- Reinforces one screwed edge of a wheelchair's fabric seat, so that the screws don't tear out.
- Seat edge: 390 mm long, with six M5 screws 72 mm apart, centred on the length and 12 mm in from the edge.
- It is sewn to the top of the seat fabric. A metal batten 14 mm wide, centred on the screws, clamps it.
- Pull: about 283 N at each screw, towards the middle of the seat.
- The edge folds and unfolds with the chair; damp is possible.
- 200 a year.

The strip has to take the screws' pull and pass it into the seat through its seams. It is fabric, 1.5 mm thick, so it can be sewn and stays flexible.

I make it 20 mm wide and set it flush with the seat's outer edge. It then reaches 8 mm inboard of the screw line, and the 14 mm batten bears on it over its full width. The seat pulls inward, so each screw presses on the outer side of its hole. That side has the most material: 12 mm less half of a 5.5 mm hole leaves 9.2 mm.

Length and hole pitch follow the seat edge, and the corners have a 5 mm radius. Laser cutting seals the edges against fraying and cuts the six holes in the same pass, so they line up with those in the seat.

The model, in CadQuery:

```python
"""Seat webbing."""

import cadquery as cq

CLEAR = {3: 3.4, 4: 4.5, 5: 5.5, 6: 6.6}
BRACE_Y = 170
SEAT_RAIL_LEN = 390
CLOTH = 1.5
SLING_HALF = 182
SLING_SCREWS = tuple(range(-180, 181, 72))
WEBBING_W = 20  # sewn along the seat's edge
SEAT_WEBBING = (-SEAT_RAIL_LEN / 2, SEAT_RAIL_LEN / 2, SLING_HALF - BRACE_Y, SLING_SCREWS)


def webbing(start, end, edge, screws):
    """It lies flush with the sling's edge, at y = edge, and spreads the pull of the screws through its seams."""
    return (
        cq.Workplane("XY")
        .center((start + end) / 2, edge - WEBBING_W / 2)
        .rect(end - start, WEBBING_W)
        .extrude(CLOTH)
        .edges("|Z")
        .fillet(5)
        .cut(
            cq.Workplane("XY")
            .pushPoints([(x, 0) for x in screws])
            .circle(CLEAR[5] / 2)
            .extrude(CLOTH)
        )
    )


sizes = SEAT_WEBBING

result = webbing(*sizes)
```
